- Job: end the swing of a floating suction head softly, both up and down.
- It sits on a fixed steel pin, 9.9 mm in diameter, with 10.5 mm between the chassis wall and the pin's head.
- A 3 mm steel arm swings past, with a slot 19 mm wide round the pin. The slot's ends strike the buffer. The arm lies 4.5 to 7.5 mm from the wall.
- Load: about 30 N each when the robot is lifted and the head hangs. Steps of normal height do not reach the upper end.
- Dust and traces of oil.
- Two per robot, 400 a year.

A plain sleeve is enough, because the slot can strike it from either side. It is cut from extruded NBR tube, which stands oil and needs no mould of its own.

The outside is 18 mm, which leaves 0.5 mm on each side of the slot, so the arm swings freely between its ends. On a 10 mm bore that makes a wall of 4 mm to give way.

The length of 10 mm leaves 0.5 mm on the pin, so the screw clamps the pin and not the rubber. It also reaches past both faces of the arm, by more than 2 mm. The arm touches only 3 mm of that length: 30 N over 3 x 10 mm is about 1 MPa, which rubber takes for an occasional stop.

CAD program (build123d, mm):

```python
"""Rubber buffer."""

from build123d import *

ROLLER_W = 10
PIN_D = 10
BUFFER_D = 18


def outline(points, plane=Plane.XY):
    """A closed sketch through (u, v) or (u, v, corner radius)."""
    with BuildSketch(plane) as sketch:
        with BuildLine():
            Polyline([p[:2] for p in points], close=True)
        make_face()
        for u, v, r in (p for p in points if len(p) == 3 and p[2]):
            fillet(sketch.vertices().sort_by_distance((u, v, 0))[0], r)
    return sketch.sketch


def turn(outside, inside=(), mode=Mode.ADD):
    """Revolves a profile of (diameter, z) about z; both lists rise, and without a bore it is solid."""
    inside = list(inside) or [(0, outside[0][1]), (0, outside[-1][1])]
    revolve(outline([(d / 2, z) for d, z in list(outside) + inside[::-1]], Plane.XZ), Axis.Z, mode=mode)


outside = [(BUFFER_D, 0), (BUFFER_D, ROLLER_W)]
inside = [(PIN_D, 0), (PIN_D, ROLLER_W)]

with BuildPart() as part:
    turn(outside, inside)

result = part.part
```
